- Job: keep carpet fluff and loose wires out of two pairs of gears that run between two flat pelvis plates.
- Datum: centre of the lower plate's top face, x forward, y left. The upper plate lies 20 mm above.
- Gears: 51 mm across the tips, centred on x = 0 at y = ±47 and ±95.
- Spacers between the plates: 9.5 mm round, at x = ±34, y = 0 and ±122.
- In the middle the upper plate has an opening, x ±24, y ±16, and the lower one a 28 mm round hole. The room between the two must stay free.
- The upper plate has two more openings near its front edge, x 32 to 52, y 70 to 104 and y -70 to -104. A leg's wires run over each.
- Screw heads, 5.7 mm wide and 1.65 mm high, hang from the upper plate at x = 18 and 40, y = ±36 and ±58.
- A cable tie passes through the lower plate at each end, at x = 0, y = ±126.
- The lower plate measures 84 by 266 mm; stay within it.
- No load; indoors, dry. Five a year.

The part only has to close a gap, so it is a plain wall 2 mm thick, printed in PA12. Five a year would never repay a mould.

The wall runs round the outside, 82 by 258 mm. Its inner corners have a 5 mm radius centred on the four end spacers, which leaves 0.25 mm beside each. The spacers therefore locate it, and it needs no screws. It is 19.7 mm high, so the plates clamp on their spacers and not on the nylon.

Dirt can also enter through the open middle. Two cross walls, with their inner faces at y = ±17, shut that well off and clear the nearest gear tips by 2.5 mm.

The front wall runs under the screw heads at x = 40, so its top has 7 mm round recesses there, 2.2 mm deep. A notch 10 mm wide and 5 mm high in each end wall lets the cable tie through.

The upper plate's two front openings reach 7 mm inside the front wall. With the wall alone, each leaves a gap of 7 by 34 mm through which fluff or a loose wire can drop to the gears. The front wall therefore carries a roof 2 mm thick under each opening, flush with the shroud's top, from the wall back to x = 30 and from y = 68 to 106 on both sides. It laps 2 mm past the opening's edges and stays 4.5 mm clear of the gear tips.

The part in OpenSCAD (millimetres):

```openscad
// Gear shroud. A wall between the pelvis plates, round their spacers, that shuts both pairs of gears in,
// with a roof under each of the upper plate's front openings

$fn = 96;

HIP_Y = 95;
WALL = 2;
MEDIUM_FACE_X = [-18, -40];
MEDIUM_FACE_Y = 11;
MODULE = 1.5;
TEETH = 32;
CENTRES = MODULE * TEETH;
GEAR_ROOM = 20;
SHROUD = [41, 129];  // half sizes outside
SHROUD_WELL = 17;  // half size between its cross walls
SIDES = [-1, 1];  // right, left

HEIGHT = GEAR_ROOM - 0.3;
eps = 0.01;

YAW_SERVO_SCREWS = [
    for (s = SIDES, x = MEDIUM_FACE_X, y = [-MEDIUM_FACE_Y, MEDIUM_FACE_Y])
        [-x, s * (HIP_Y - CENTRES) + y]
];

module oblong(u0, u1, v0, v1, r) {
    offset(r = r) offset(delta = -r)
        translate([u0, v0]) square([u1 - u0, v1 - v0]);
}

module both_sides() {
    for (s = SIDES) mirror([0, s < 0 ? 1 : 0, 0]) children();
}

module walls() {
    x = SHROUD[0];
    y = SHROUD[1];
    linear_extrude(HEIGHT)
        difference() {
            oblong(-x, x, -y, y, 5 + WALL);
            oblong(WALL - x, x - WALL, -SHROUD_WELL, SHROUD_WELL, 5);
            both_sides() oblong(WALL - x, x - WALL, SHROUD_WELL + WALL, y - WALL, 5);
        }
}

difference() {
    union() {
        walls();
        // a roof under the upper plate's front opening
        both_sides()
            translate([30, 68, HEIGHT - WALL])
                cube([SHROUD[0] - WALL / 2 - 30, 106 - 68, WALL]);
    }

    // a cable tie passes
    both_sides()
        translate([-5, SHROUD[1] - 5, -eps]) cube([10, 5 + eps, 5 + eps]);

    for (p = YAW_SERVO_SCREWS)
        translate([p[0], p[1], GEAR_ROOM - 2.5]) cylinder(d = 7, h = 2.5);
}
```
